Our robot's ABS wheels work loose if their screws are tightened on the plastic, which creeps. Please design the piece that takes the clamping force instead.

Each wheel has a web 4 mm thick, lying flat on an aluminium hub. Three M3 button-head screws, heads 5.7 mm across, pass through it into the hub on a radius of 11 mm. The web's holes are 5.1 mm, with flat seats 7 mm across on the outer side. The wheel must stay located, and must pass on up to 2.2 N m. We need 1,800 a year, for dry indoor use.

The screw must press on metal all the way to the hub. So this is a flanged tube whose 5 mm shank is 4 mm long, exactly the web's thickness. Its end stands on the hub, while the flange just holds the web.

The flange is 6.8 mm across and 1 mm thick. It fits the 7 mm seat and carries the whole 5.7 mm screw head. The bore is 3.2 mm.

At 2.2 N m each sleeve passes on 2.2 / (3 × 0.011) = 67 N. Over 5 × 4 mm of ABS that is 3.3 N/mm²; a bare M3 screw would press with 5.6.

Brass C360 is turned, drilled and parted off in one chucking, which suits 1,800 small pieces. A 0.2 mm chamfer leads the shank into the web.

CAD program (build123d, mm):

```python
"""Wheel sleeve."""

from build123d import *

M3_CLOSE = 3.2
RIM_WEB = 4
WHEEL_SLEEVE_D = 5
WHEEL_SLEEVE_FLANGE = (6.8, 1)


def turned(*corners):
    """A body of revolution about z through (radius, z) corners; a third number chamfers that corner."""
    with BuildPart() as body:
        with BuildSketch(Plane.XZ) as section:
            Polygon(*[c[:2] for c in corners], align=None)
            for r, z, size in (c for c in corners if len(c) > 2):
                chamfer(section.vertices().sort_by_distance((r, z, 0))[0], size)
        revolve(axis=Axis.Z)
    return body.part


def make_stepped(bore, collar, collar_l, shank, shank_l):
    """A tube with a collar under z = 0 and a chamfered shank over it."""
    with BuildPart() as tube:
        add(turned((bore / 2, -collar_l), (collar / 2, -collar_l), (collar / 2, 0), (shank / 2, 0), (shank / 2, shank_l, 0.2), (bore / 2, shank_l)))
    return tube.part


result = make_stepped(M3_CLOSE, *WHEEL_SLEEVE_FLANGE, WHEEL_SLEEVE_D, RIM_WEB)
```
